This part carries a drone's arm tube, 35 mm outside, and folds it 90° down from a fixed hinge block. Datum: the block's end face, on the arm's axis.

- Fold pin: 6 mm, 7 mm behind the face, 26 mm below the axis, between ears 30 mm apart.
- Block's face: 45 mm wide, up to 25 mm above the axis. Leads need a 28 mm passage.
- Tube: starts 9 mm out.
- Latch: presses a rocking plate, 20 mm wide, whose lower edge stands 9 mm out and 22 mm up. Behind it sit 10 mm disc springs, 4.9 mm long, 31.5 mm up, on an M3-ended pin. The latch's noses reach 37 mm up and mustn't slip off. The latch rests on this part 21 mm up.

The rotor lifts 118 N, 552 mm from the pin; the latch presses with 310 N. Spray and dust. 1,800 a year.

Lift makes 118 × 0.552 = 65 N m, which presses this part's flange on the block's face. Over the 51 mm from pin to upper edge that is about 1.3 kN, and the 29.7 mm wide knuckle pulls equally on the pin.

I mill it from a 6061-T6 block, so that pin bore, flange and tube bore stay true. The flange is 9 mm thick. The barrel, 42 mm outside, gives the latch its rest and grips the tube over 55 mm. A 1.5 mm saw slit underneath lets two M3 screws close it, and two side screws locate the tube. A 40 mm saw would run with its axis only 5 mm below the screws' lugs, and its arbor needs more than that. So the slit is drawn for a 100 mm saw, whose axis runs 50 mm below the arm's and stops 57 mm out from the block's face; that leaves 20.5 mm below the lugs, enough for an arbor with collars up to 40 mm, clears the flange by 1.3 mm and opens the barrel to 7 mm behind the inner screw, so that both screws can close it.

Above the flange a 24 mm wide lip takes the latch. A pocket 4.5 mm deep in the lip holds the springs, with the pin's thread behind it. A beak overhangs the noses from 37 mm up, so a shut latch can't lift off.

The part in build123d (millimetres):

```python
"""Hinge sleeve. x runs outward along the arm from the drone's centre, so the block's face, the brief's datum, is at x = 280; z is up from the arm's axis."""

from collections import namedtuple
from build123d import *

Bore = namedtuple("Bore", "at way d depth kind", defaults=["drill"])
RIGHT = (1, 0, 0)
LEFT = (-1, 0, 0)
FORE = (0, -1, 0)
BOTH = (1, -1)
PITCH = {2: 0.4, 2.5: 0.45, 3: 0.5, 4: 0.7, 5: 0.8, 6: 1}  # ISO 261, coarse
CLEAR = {3: 3.4, 4: 4.5, 5: 5.5}  # ISO 273, medium
SINK_D = 6.8  # countersink for ISO 10642 M3
DRILL_POINT = 0.3  # height of a 118 degree point, in diameters
LEAD_IN = 0.4  # chamfer at the mouth of reamed bores
ROOT_FACE = 280
ROOT_W, ROOT_GAP, ROOT_H = 45, 30, 50
ROOT_CABLE_D = 28
FOLD_X = 273
FOLD_Z = -26
FOLD_D = 6
SIDE_PLAY = 0.3
TUBE_IN = 289
SLEEVE_D, SLEEVE_BORE, FLANGE_X, SLEEVE_END = 42, 35.06, 289, 344
LIP_W, LIP_Z, KNUCKLE_R = 24, 40, 6
BEAK_X, BEAK_Z = 293.5, 37  # the lip overhangs the lever's noses, so that a shut latch can't lift off
SPRING_Z, SPRING_POCKET, SPRING_SEAT_X = 31.5, 10.2, 284.5
LUG_XS, LUG_Z, LUG_R, LUG_W = (306, 335), -25.5, 4, 12
SLIT_W, SLIT_SAW, SLIT_FROM = 1.5, 100, (337, -50)  # the saw's axis stops here, low enough for its arbor to pass below the lugs
KEEPER_X = 316
SLEEVE_HOLES = [
    Bore((FOLD_X, (ROOT_GAP - SIDE_PLAY) / 2, FOLD_Z), FORE, FOLD_D, ROOT_GAP - SIDE_PLAY, "ream"),
    *[Bore((x, 10, LUG_Z), FORE, 6, 10 - LUG_W / 2, "spot") for x in LUG_XS],
    *[Bore((x, LUG_W / 2, LUG_Z), FORE, CLEAR[3], LUG_W / 2, "spot") for x in LUG_XS],
    *[Bore((x, -SLIT_W / 2, LUG_Z), FORE, 3, 6, "tap through") for x in LUG_XS],
    *[Bore((KEEPER_X, s * SLEEVE_D / 2, 0), (0, -s, 0), 6, 0.3, "spot") for s in BOTH],
    *[Bore((KEEPER_X, s * (SLEEVE_D / 2 - 0.3), 0), (0, -s, 0), 3, 3.5, "tap through") for s in BOTH],
    Bore((BEAK_X, 0, SPRING_Z), LEFT, SPRING_POCKET, BEAK_X - SPRING_SEAT_X, "spot"),
    Bore((ROOT_FACE, 0, SPRING_Z), RIGHT, 3, SPRING_SEAT_X - ROOT_FACE, "tap through")]


def spun(profile):
    """A solid of revolution about z, from (r, z) corners."""
    return Solid.revolve(Face(Wire.make_polygon([(r, 0, z) for r, z in profile])), 360, Axis.Z)


def rod(at, way, d, length, mode=Mode.ADD, end_d=None):
    """A cylinder or, with end_d, a cone from a point along a direction."""
    add(Plane(at, z_dir=way) * spun([(0, 0), (d / 2, 0), ((end_d or d) / 2, length), (0, length)]), mode=mode)


def tap_drill_depth(hole):
    return hole.depth + 3 * PITCH[hole.d]


def drill(holes):
    """Cuts a table of holes into the part that is being built."""
    cuts = []
    for hole in holes:
        r = hole.d / 2
        profile = [(0, 0), (r, 0), (r, hole.depth), (0, hole.depth)]
        if hole.kind == "tap":
            core, deep = r - PITCH[hole.d] / 2, tap_drill_depth(hole)
            profile[3:] = [(core, hole.depth), (core, deep), (0, deep + 2 * DRILL_POINT * core)]
        if hole.kind == "blind":
            profile[3] = (0, hole.depth + DRILL_POINT * hole.d)
        if hole.kind == "sink":
            profile[1:2] = [(SINK_D / 2, 0), (r, SINK_D / 2 - r)]
        if hole.kind == "ream":
            profile[1:2] = [(r + LEAD_IN, 0), (r, LEAD_IN)]
        cuts.append(Plane(hole.at, z_dir=hole.way) * spun(profile))
    if cuts:
        add(cuts, mode=Mode.SUBTRACT)


def box(x0, x1, y0, y1, mode=Mode.ADD, r=0):
    """A rectangle by its sides, in the sketch that is being drawn."""
    face = Face(Wire.make_polygon([(x0, y0), (x1, y0), (x1, y1), (x0, y1)]))
    add(face.fillet_2d(r, face.vertices()) if r else face, mode=mode)


def nearest(builder, *points):
    return [builder.vertices().sort_by_distance((*p, 0))[0] for p in points]


with BuildPart() as part:
    with BuildSketch(Plane.YZ.offset(FLANGE_X)) as barrel:
        Circle(SLEEVE_D / 2)
        box(-LUG_W / 2, LUG_W / 2, LUG_Z - LUG_R, 0)
        fillet(nearest(barrel, (LUG_W / 2, -20), (-LUG_W / 2, -20)), 8.5)
    extrude(amount=SLEEVE_END - FLANGE_X)
    with BuildSketch(Plane.XZ) as scallops:  # leaves two lugs of the keel
        box(FLANGE_X, SLEEVE_END + 10, -40, -SLEEVE_D / 2 - 0.1)
        for x in LUG_XS:
            with Locations((x, LUG_Z + 5)):
                SlotCenterToCenter(10, 2 * LUG_R, rotation=90, mode=Mode.SUBTRACT)
        fillet([v for v in scallops.vertices().group_by(Axis.Y)[-1] if v.X < SLEEVE_END], 4.2)
    extrude(amount=ROOT_W, both=True, mode=Mode.SUBTRACT)
    with BuildSketch(Plane.YZ.offset(ROOT_FACE)) as flange:
        box(-ROOT_W / 2, ROOT_W / 2, FOLD_Z - KNUCKLE_R, ROOT_H / 2, r=3)
        box(-LIP_W / 2, LIP_W / 2, 0, LIP_Z, r=1.5)
        fillet(nearest(flange, (LIP_W / 2, ROOT_H / 2), (-LIP_W / 2, ROOT_H / 2)), 6.5)
    extrude(amount=FLANGE_X - ROOT_FACE)
    with BuildSketch(Plane.YZ.offset(FLANGE_X)):
        box(-LIP_W / 2, LIP_W / 2, 0, LIP_Z, r=1.5)
        box(-LIP_W, LIP_W, 0, BEAK_Z, Mode.SUBTRACT)
    extrude(amount=BEAK_X - FLANGE_X)
    with BuildSketch(Plane.XZ):
        box(FOLD_X, ROOT_FACE, FOLD_Z - KNUCKLE_R, FOLD_Z + KNUCKLE_R)
        with Locations((FOLD_X, FOLD_Z)):
            Circle(KNUCKLE_R)
    extrude(amount=(ROOT_GAP - SIDE_PLAY) / 2, both=True)
    rod((SLEEVE_END, 0, 0), LEFT, SLEEVE_BORE, SLEEVE_END - TUBE_IN, Mode.SUBTRACT)
    rod((SLEEVE_END, 0, 0), LEFT, SLEEVE_BORE + 1, 0.5, Mode.SUBTRACT, SLEEVE_BORE)
    rod((ROOT_FACE, 0, 0), RIGHT, ROOT_CABLE_D, TUBE_IN - ROOT_FACE, Mode.SUBTRACT)
    with BuildSketch(Plane.XZ):
        SlotCenterPoint((SLEEVE_END, SLIT_FROM[1]), SLIT_FROM, SLIT_SAW)
    extrude(amount=SLIT_W / 2, both=True, mode=Mode.SUBTRACT)
    drill(SLEEVE_HOLES)

result = part.part
```
